Cover the drive side of a rotary table, which stands in coolant: servo motor, air valve, pressure switch and their cables. 400 a year.

Positions are (from the housing's rear edge, above its base); depths are from the housing's face, on which a 1 mm gasket lies.
- The face is 147 × 220 mm. M5 threads, 13 mm deep: (8, 8), (140.5, 8), (140.5, 110), (140.5, 212), (48, 212), (12, 165).
- Motor, 80 mm square, centred on (71, 55): its back is at 130 mm, or 132 mm after adjustment. Its plugs point up. It sits on a flange that moves with it, 6 to 18 mm from the face: a disc of 110 mm diameter on the same centre, cut flat above and below to 80 mm high.
- Valve at (56, 135), 58 mm deep; switch at (86, 135), 47 mm deep, plus its plug.
- Cable loops need the space above the motor.
- The outer end takes a cable gland M25 × 1.5 with 8 mm of thread and a G1/8 breather with 6 mm.
- An earth lug is screwed on inside with M4, and its hole must not leak.

The cover bears no load but must be tight, light and deep. At 400 a year a sand casting in A356 suits it: the tooling is simple, and the flange is faced afterwards.

The hood is 140 mm deep with an 8 mm end wall. Its inside is thus 133 mm from the housing, 1 mm clear of the motor at its outermost. The 8 mm also give the gland its full thread. The side walls are 6 mm, with 1° of draft and rounded corners, so that the pattern draws and the metal fills.

The flange is 145 × 218 mm and 14 mm thick, stiff enough to press the gasket between widely spaced screws. The hood's upper rear corner is slanted, which leaves flange for the two screws there. All six seats are spot-faced.

The earth screw has a boss inside, 16 mm across and 8 mm high. Its hole is drilled 12.5 mm into 16 mm of metal, so it stays blind.

The part in build123d (millimetres):

```python
"""Motor cover.

x runs from the housing's rear edge; y = 5 is the housing's base, so y is 5 more than the brief's heights.
z = 0 is the flange's face on the gasket, and the hood runs toward -z.
"""

from collections import namedtuple
from math import radians, tan
from build123d import *

G18, G14, G38 = 9.728, 13.157, 16.662  # ISO 228 pipe threads
PITCH = {3: 0.5, 4: 0.7, 5: 0.8, 6: 1, 8: 1.25, 10: 1.5, 20: 1.5, 25: 1.5, 35: 1.5, 42: 1.5, G18: 0.907, G14: 1.337, G38: 1.337}
CLEAR = {4: 4.5, 5: 5.5, 6: 6.6, 8: 9, 10: 11}  # ISO 273 clearance holes
COUNTERBORE = {5: 9.5, 8: 14, 10: 17.5}
Screws = namedtuple("Screws", "size length spots")
BASE = 5  # y of the housing's base
TOP = BASE + 220
FOOT = 147
CAST_R = 5
CORNER_R = 3
COVER_FLANGE = 14
COVER_DEEP = 140
COVER_WALL = 6
COVER_END = 8
COVER_DRAFT = 1
COVER_R = 12
HOOD = [(24, 9), (134, 9), (134, 223), (73, 223), (2, 105), (2, 31)]
COVER_SCREWS, COVER_SINK = Screws(5, 25, [(8, 13), (140.5, 13), (140.5, 115), (140.5, 217), (48, 217), (12, 170)]), 1
VENT_AT = (105, 195)  # the valve's exhaust leaves the cover here
EARTH_SCREWS = Screws(4, 10, [(106, 114), (119, 114)])
EARTH_TAP = EARTH_SCREWS.size, 10, 12.5
BOSS_AT, BOSS_D, BOSS_H, BOSS_DRAFT = (105, 170), 16, 8, 5  # the cover's earth point
ELBOW_AT = (102, 128)
ELBOW_THREAD = 25
BELOW = (Align.CENTER, Align.CENTER, Align.MAX)


def spread(place, screws):
    return [place * Pos(*spot) for spot in screws.spots]


BOSS_PLACE = Pos(*BOSS_AT, COVER_END + BOSS_H - COVER_DEEP)


def core(size):
    """Tap drill."""
    return round(size - PITCH[size], 1)


def tapped(size, depth, drilled=None):
    """A tapped hole at each open location."""
    Cylinder(size / 2, depth, align=BELOW, mode=Mode.SUBTRACT)
    Cylinder(core(size) / 2, drilled or depth + 3 * PITCH[size], align=BELOW, mode=Mode.SUBTRACT)


def hood_section(inset, z):
    """The cover's outline at z, drawn in by its draft and by inset."""
    inset += (-z - COVER_FLANGE) * tan(radians(COVER_DRAFT))
    with BuildSketch(Plane.XY.offset(z)) as section:
        Polygon(*HOOD, align=None)
        if inset:
            offset(amount=-inset, kind=Kind.INTERSECTION)
        fillet(section.vertices(), COVER_R - inset)
    return section.sketch.face()


def flange_outline():
    with BuildSketch() as outline:
        with Locations((1, BASE + 1)):
            RectangleRounded(FOOT - 2, TOP - BASE - 2, CAST_R, align=Align.MIN)
    return outline.sketch


def cover_hood(z, draft=0):
    """The solid hood, on a flange that reaches to z and is not yet trimmed."""
    with BuildPart() as hood:
        with BuildSketch(Plane.XY.offset(z)):
            add(flange_outline())
            offset(amount=CORNER_R)
        extrude(amount=-z - COVER_FLANGE, taper=draft)
        loft([hood_section(0, -COVER_FLANGE), hood_section(0, -COVER_DEEP)], ruled=True)
        fillet(hood.faces().filter_by(Plane.XY).sort_by(Axis.Z)[1].inner_wires()[0].edges(), CORNER_R)
        fillet(hood.edges().group_by(Axis.Z)[0], CAST_R)
    return hood.part


def cover_room(stock):
    """The inside, round the earth boss; stock is left on flange and boss."""
    with BuildPart() as room:
        loft([hood_section(COVER_WALL, stock), hood_section(COVER_WALL, COVER_END - COVER_DEEP)], ruled=True)
        fillet(room.edges().group_by(Axis.Z)[0], CORNER_R)
        with BuildSketch(Plane.XY.offset(COVER_END - COVER_DEEP)), Locations(BOSS_AT):
            Circle(BOSS_D / 2)
        extrude(amount=BOSS_H + stock, taper=BOSS_DRAFT, mode=Mode.SUBTRACT)
        fillet(room.faces().sort_by(Axis.Z)[0].inner_wires()[0].edges(), CORNER_R)
    return room.part


with BuildPart() as cover:
    add(cover_hood(0))
    extrude(flange_outline(), -COVER_DEEP, mode=Mode.INTERSECT)
    add(cover_room(0), mode=Mode.SUBTRACT)
    with Locations(*spread(Pos(0, 0, COVER_SINK - COVER_FLANGE), COVER_SCREWS)):
        Cylinder(COUNTERBORE[COVER_SCREWS.size] / 2, COVER_FLANGE, align=BELOW, mode=Mode.SUBTRACT)
        Hole(CLEAR[COVER_SCREWS.size] / 2)
    with Locations(ELBOW_AT):
        Hole(ELBOW_THREAD / 2)
    with Locations(VENT_AT):
        Hole(G18 / 2)
    with Locations(BOSS_PLACE):
        tapped(*EARTH_TAP)

result = cover.part
```
